We need the motor pinion for the corner-brush gearbox of a robot vacuum; 120,000 a year.

It sits on a 2 mm motor shaft with a flat that leaves 1.7 mm. Measured from the motor's mounting face, the flat runs from 2 to 5.7 mm, where the shaft ends. A fixed post stands 0.4 mm beyond that end.

It drives an acetal gear of 41 teeth, module 0.5, 20 degrees, with a profile shift of -0.3, on a parallel axis 13 mm away. That gear's teeth lie between 2.6 and 5.0 mm from the motor's face.

The brush can jam at 0.2 N m, behind a total reduction of 52:1. Normal speed is 8,300 rpm. The box is closed and greased.

At module 0.5, a 13 mm centre distance holds 52 teeth in all, so the pinion gets 11. So few teeth would be deeply undercut. A profile shift of +0.3 thickens their roots and matches the wheel's -0.3, so the centres stay as they are.

A jam brings 0.2 / 52 = 3.8 mN m, or 1.4 N on the 2.75 mm pitch radius. That is little for a plastic tooth, so I mould it in PA6, which also runs better against acetal than acetal on itself.

The width is 3.6 mm, from 2.1 mm to the shaft's end, and overlaps the wheel on both sides. The D-shaped bore is 0.06 mm under the shaft's size for a press fit, and the flat carries the torque. About 1.3 mm of wall remains under the tooth roots. A 45 degree cone at the mouth starts the bore on the shaft. If the pinion creeps, the post stops it after 0.4 mm.

The part in CadQuery (millimetres):

```python
"""Side pinion. On the flat of the motor's shaft. z = 0 is the end toward the motor, 2.1 mm from its mounting face; z runs toward the shaft's end"""

import math
import cadquery as cq

SHIFT = 0.3
FINE_MODULE = 0.5
FINE_PINION = 11
BACKLASH = 0.05


def toward(r, angle, start=(0, 0)):
    return start[0] + r * math.cos(math.radians(angle)), start[1] + r * math.sin(math.radians(angle))


def flatted(d, across):
    """A round shaft with one flat."""
    flat = across - d / 2
    half = math.sqrt((d / 2) ** 2 - flat**2)
    return (
        cq.Workplane("XY")
        .moveTo(flat, -half)
        .lineTo(flat, half)
        .threePointArc((-d / 2, 0), (flat, -half))
        .close()
    )


def involute(module, teeth, shift=0.0, thin=BACKLASH):
    """Spur teeth of 20 degrees pressure angle, one of them on +x."""
    pitch, pressure = module * teeth / 2, math.radians(20)
    base, tip, root = pitch * math.cos(pressure), pitch + module * (1 + shift), pitch - module * (1.25 - shift)
    unrolled = lambda r: math.tan(math.acos(base / r)) - math.acos(base / r)
    half = lambda r: math.degrees((module * (math.pi / 2 + 2 * shift * math.tan(pressure)) - thin) / (2 * pitch) + unrolled(pitch) - unrolled(max(r, base)))
    foot = base if base > root + 0.1 else root
    middle = foot + 0.45 * (tip - foot)
    step = 360 / teeth

    profile = cq.Workplane("XY").moveTo(*toward(foot, -half(foot)))
    for k in range(teeth):
        a = k * step
        if k and foot > root:
            profile = profile.lineTo(*toward(foot, a - half(foot)))
        profile = (
            profile.threePointArc(toward(middle, a - half(middle)), toward(tip, a - half(tip)))
            .lineTo(*toward(tip, a + half(tip)))
            .threePointArc(toward(middle, a + half(middle)), toward(foot, a + half(foot)))
        )
        if foot > root:
            profile = profile.lineTo(*toward(root, a + half(foot)))
        profile = profile.lineTo(*toward(root, a + step - half(foot)))
    return profile.close()


module = FINE_MODULE
teeth = FINE_PINION
width = 3.6
shaft = 2
across = 1.7

pinion = involute(module, teeth, SHIFT).extrude(width)
bore = flatted(shaft - 0.06, across - 0.06).extrude(width)
lead_in = (
    cq.Workplane("XZ")
    .polyline([(0, 0), (shaft / 2 + 0.3, 0), (0, shaft / 2 + 0.3)])
    .close()
    .revolve(360, (0, 0), (0, 1))
)

result = pinion.cut(bore).cut(lead_in)
```
